Operators load wafer cassettes at the machine's front left corner. We need the door there, swinging 100° outward on the corner side.

Dimensions are in mm from the pivot axis and the lower pivot's face. The door's front lies 8 before the axis and its side 8 outward, flush with the side wall. The pivots' bushes fit 7 mm holes; the upper face is at height 595. The console's edge is 472 across from the axis.

The side wall's front edge stands 52.5 behind the axis and turns inward there. Between heights 49 and 537, a tongue of that wall reaches forward to 12 behind the axis. The corner should look closed from the side.

A magnetic catch, 20 across, stops the door 382 across and 581 up, with its face 6.5 before the axis. A flush pull needs a 28 x 92 cut-out, 398 across and 297.5 up.

It hangs in a clean room; 60 a year.

The side wall ends 60.5 mm behind the door's front, so the door has to close the corner itself. Its hinge edge is folded back 58 mm, leaving a 2.5 mm gap to the wall. As the door opens, that fold's end swings on a radius of 50.6 mm about the pivot, and the wall at 52.5 mm stays clear.

In the middle, the wall's tongue already fills the side. There the fold is cut back to 17 mm over a height of 492, which leaves 3 mm in front of the tongue and 2 mm above and below it.

The other three edges are folded to 17 mm for stiffness, and the top and bottom ones hold the pivot bushes. The panel is 477 mm wide, 3 mm short of the console.

The sheet is 1.5 mm DC01: the magnet needs steel, and this thickness meets the catch's face. The door weighs under 4 kg. It is laser-cut, folded without special dies and powder-coated blue. The pivot holes begin only 1.5 mm from the bends and would be pulled oval, so they are laser-cut at 5 mm and drilled to 7 mm after folding.

CAD program (OpenSCAD, mm):

```openscad
// Cassette door.
// The origin is at the door's outer front face, the outside of its hinge edge and half its height.
// x runs into the machine, y outward and z up: the pivot axis is at x = 8, y = -8, and the lower pivot's face at z = -297.5.

$fn = 96;

HALF_WIDTH = 800;
FRONT = -630;
SHEET = 1.5;
TONGUE = [-610, [602, 1090]];  // the left wall reaches forward into the cassette door
DOOR_DEPTH = 17;
PULL_CUTOUT = [28, 92];
PIVOT_INSET = 8;
PIVOT_BUSH = 7;
LID_Y = [323, HALF_WIDTH];
FRONT_DOOR_Z = [553, 1148];
FRONT_DOOR_WIDTH = 446;
PULL_INSET = 40;
BASE_X = [-568, 578];
WALL_FRONT = BASE_X[0] - SHEET;
CHEEK_X = WALL_FRONT - 2.5;

DOOR_WIDTH = LID_Y[1] - LID_Y[0];
DOOR_HEIGHT = FRONT_DOOR_Z[1] - FRONT_DOOR_Z[0];
HAIRLINE = 0.2;
eps = 0.01;

function middle(span) = (span[0] + span[1]) / 2;

// A square flange along y, bent up towards +x from the edge of the flat sheet at x = 0.
module flange(length, depth, t = SHEET) {
    steps = $fn / 4;
    rotate([90, 0, 0])
        linear_extrude(length, center = true)
            polygon(concat(
                [[-t, 0]],
                [for (i = [0:steps]) let (a = -90 + 90 * i / steps) [2 * t * cos(a), 2 * t + 2 * t * sin(a)]],
                [[2 * t, depth], [t, depth]],
                [for (i = [0:steps]) let (a = -90 * i / steps) [t * cos(a), 2 * t + t * sin(a)]],
                [[-t, t]]
            ));

    // Between two flanges, a sharp corner closes to a hairline.
    close = t - HAIRLINE;
    translate([t, -length / 2 - close, 2 * t])
        cube([t, length + 2 * close, depth - 2 * t]);
}

module pull_cutout() {
    offset(r = 4) offset(delta = -4) square(PULL_CUTOUT, center = true);
}

// A panel centred on the origin with its outer face at z = 0 and square flanges, bent at one thickness.
// The flange depths run anticlockwise from the low y edge.
module folded(size, depths, t = SHEET) {
    flat = [size[0] - 4 * t, size[1] - 4 * t];
    linear_extrude(t) square(flat, center = true);
    for (k = [0:3]) {
        across = flat[(k + 1) % 2];
        along = flat[k % 2];
        rotate([0, 0, 90 * (k - 1)])
            translate([across / 2, 0, 0])
                flange(along, depths[k], t);
    }
}

difference() {
    rotate([90, 0, 90])
        difference() {
            translate([-DOOR_WIDTH / 2, 0, 0])
                folded([DOOR_WIDTH, DOOR_HEIGHT], [DOOR_DEPTH, CHEEK_X - FRONT, DOOR_DEPTH, DOOR_DEPTH]);
            translate([PULL_INSET - FRONT_DOOR_WIDTH, 0, -eps])
                linear_extrude(SHEET + 2 * eps) pull_cutout();
        }

    // tongue
    tongue_x = TONGUE[0] - 3 - FRONT;
    tongue_z = TONGUE[1];
    translate([tongue_x, -SHEET - eps, tongue_z[0] - 2 - middle(FRONT_DOOR_Z)])
        cube([70 - tongue_x, SHEET + 2 * eps, tongue_z[1] - tongue_z[0] + 4]);

    // pivot bushes
    translate([PIVOT_INSET, -PIVOT_INSET, 0])
        cylinder(d = PIVOT_BUSH, h = DOOR_HEIGHT + 2 * eps, center = true);
}
```
